We need the front half of a column's side wall, for a welding positioner. It closes the gap between two upright plates and ends at a seam on the column's centre plane at the top. The column is 355 mm thick.

Measured from the centre plane and the floor, the plates' edge runs through (585, 25), (585, 296), (310, 566), (310, 1,478), (128, 1,660) and (0, 1,660). Its corners are rounded 15 mm, the hollow one at (310, 566) 25 mm. A sole plate lies below, with its top at 25.

Two cables, 25 and 20 mm thick, enter at the front, side by side with centres 26 mm apart, 72 mm above the floor and midway through the thickness. An M20 lifting eye screws into a pad under the roof, 55 mm from the centre plane, also midway.

The column may see 22.6 kN m fore and aft. Indoors, with spatter. 20 a year.

The wall follows six points, so I make it from one strip of S235, laser-cut flat and bent four times. Separate plates would need a weld at each corner.

The strip is 355 mm wide and 10 mm thick, with 15 mm inside radii that fit the rounded plate edges. In the upper column the two skins lie about 630 mm apart between their middles. The moment puts 22.6 / 0.63 = 36 kN into each. On 355 × 10 mm that is 10 MPa, so stiffness and welding set the thickness, not strength.

The cables take up 48.5 mm side by side. A 56 mm hole leaves rubber round them for a grommet, and its lower edge stays 19 mm above the sole, clear of the weld. A 22 mm hole in the roof lets the M20 eye reach the pad below. Both holes are cut in the flat, before bending.

The model, in build123d:

```python
"""Entry skin: x runs forward from the column's centre plane, y up from the positioner's tilt axis, 1350 mm above the floor, and z through the column's thickness, from 0 to -355."""

import math
from build123d import *

AXIS_Z = 1350
CLEAR = {4: 4.5, 5: 5.5, 6: 6.6, 8: 9, 10: 11, 12: 13.5, 16: 17.5, 20: 22}  # ISO 273 medium
COLUMN_T, HEAD, WAIST_Z, FOOT, FOOT_Z = 355, 320, 570, 595, 300  # HEAD and FOOT are half depths
HEAD_FLAT = HEAD * math.tan(math.radians(22.5))
SOLE_T = 25
SKIN_T, SKIN_R = 10, 15
ENTRY_D = 56
ENTRY_Z = 72
SKIN_PATH = [(FOOT, SOLE_T - AXIS_Z), (FOOT, FOOT_Z - AXIS_Z), (HEAD, WAIST_Z - AXIS_Z), (HEAD, HEAD_FLAT), (HEAD_FLAT, HEAD), (0, HEAD)]
LIFT_M = 20
LIFT_X = 55


def turns(path):
    """The angle by which a path turns at each inner corner; to the left is positive."""
    ways = [math.atan2(b[1] - a[1], b[0] - a[0]) for a, b in zip(path, path[1:])]
    return [(math.degrees(b - a) + 180) % 360 - 180 for a, b in zip(ways, ways[1:])]


def beside(path, t):
    """The path moved by t to its left."""
    lefts = [Vector(a[1] - b[1], b[0] - a[0]).normalized() for a, b in zip(path, path[1:])]
    return [tuple(Vector(p) + (m + n) * t / (1 + m.dot(n)))[:2] for p, m, n in zip(path, lefts[:1] + lefts, lefts + lefts[-1:])]


def bend_radii(path, t, r, at):
    """The radius at each corner of a strip bent to the inside radius r, at depth `at` in its thickness."""
    return [0, *(r + t - at if angle > 0 else r + at for angle in turns(path)), 0]


def outline(corners, radii):
    with BuildSketch() as sketch:
        Polygon(*corners, align=None)
        for corner, radius in zip(corners, radii):
            if radius:
                fillet(sketch.vertices().sort_by_distance(corner)[0], radius)
    return sketch.sketch


def strip(path, t, r):
    """The section of a bent strip that lies to the left of path."""
    return outline(path + beside(path, t)[::-1], bend_radii(path, t, r, 0) + bend_radii(path, t, r, t)[::-1])


entry = True

with BuildPart() as part:
    extrude(strip(SKIN_PATH, SKIN_T, SKIN_R), amount=COLUMN_T, dir=(0, 0, -1))
    with Locations(Plane((LIFT_X, HEAD, -COLUMN_T / 2), z_dir=(0, 1, 0))):
        Hole(CLEAR[LIFT_M] / 2, 2 * SKIN_T)
    if entry:
        with Locations(Plane((FOOT, ENTRY_Z - AXIS_Z, -COLUMN_T / 2), z_dir=(1, 0, 0))):
            Hole(ENTRY_D / 2, 2 * SKIN_T)

result = part.part
```
